- A cross member in the frame that carries a glass crane's suction cups.
- Datum: centre of the frame. This part lies across, its middle line 260 mm from the centre.
- It joins two side rails, 57 mm square, whose inner faces are 443 mm apart. An 8 mm centre plate lies under all of them.
- Arm sockets, 57 mm deep, are welded to its outer face and splay out at 30°.
- Worst load: 317 kg of glass lying flat with one vacuum circuit lost. One cup then pulls with 1.56 kN, 513 mm out from the middle line.
- Keep the frame light, since it hangs at the boom's tip.
- 80 a year.

The cup's pull tries to twist this member: 1.56 kN × 0.513 m = 0.8 kN·m. An open channel would wind up under that, so it is a closed tube. At 57 × 57 × 3 mm the shear is 800,000 / (2 × 54² × 3) = 46 MPa, even with no help from rails and plate.

The 57 mm depth matches rails and sockets, so the tube lies flat on the centre plate with the rails, and all of them meet at full height in the welds. The tube is S355, sawn square to 443 mm. It has no holes and no end preparation: both ends butt against the rails and disappear in the seams.

The part in build123d (millimetres):

```python
"""Cross tube. It is drawn along x, with the origin at its own middle and not at the frame's centre."""

import math
from functools import cache
from build123d import *

def tan(a): return math.tan(math.radians(a))


TUBE = 57
TUBE_WALL = 3
TUBE_R = 6
RAIL_Y = 250
X = Vector(1, 0, 0)


def outline(*nodes):
    """A face, anticlockwise. (x, y) is a corner, (x, y, r) a rounded corner, (x, y, -r) an arc of radius r about that point."""
    at = [Vector(n[0], n[1]) for n in nodes]
    r = [n[2] if len(n) > 2 else 0 for n in nodes]
    runs = []
    for i in range(len(at)):
        j = (i + 1) % len(at)
        ri, rj, span = max(-r[i], 0), max(-r[j], 0), at[j] - at[i]
        out = span.normalized().rotate(Axis.Z, -90 - math.degrees(math.asin((rj - ri) / span.length)))
        runs.append([at[i] + out * ri, at[j] + out * rj])
    ways, edges = [(b - a).normalized() for a, b in runs], []
    for i in range(len(at)):
        if r[i] > 0:
            back = r[i] * tan(ways[i - 1].get_angle(ways[i]) / 2)
            runs[i - 1][1], runs[i][0] = at[i] - ways[i - 1] * back, at[i] + ways[i] * back
    for i in range(len(at)):
        if r[i]:
            edges.append(Edge.make_tangent_arc(runs[i - 1][1], ways[i - 1], runs[i][0]))
        edges.append(Edge.make_line(*runs[i]))
    return Face(Wire(edges))


def oblong(x0, y0, x1, y1, r=0):
    return outline((x0, y0, r), (x1, y0, r), (x1, y1, r), (x0, y1, r))


def box_section(w, h, wall, r):
    return oblong(-w / 2, -h / 2, w / 2, h / 2, r) - oblong(wall - w / 2, wall - h / 2, w / 2 - wall, h / 2 - wall, max(r - wall, 0))


def frame_tube(start, end, side=TUBE, wall=TUBE_WALL):
    extrude(Plane.YZ.offset(start) * box_section(side, side, wall, TUBE_R), end - start, X)


@cache
def make_cross_tube():
    with BuildPart() as p:
        frame_tube(TUBE / 2 - RAIL_Y, RAIL_Y - TUBE / 2)
    return p.part


result = make_cross_tube()
```
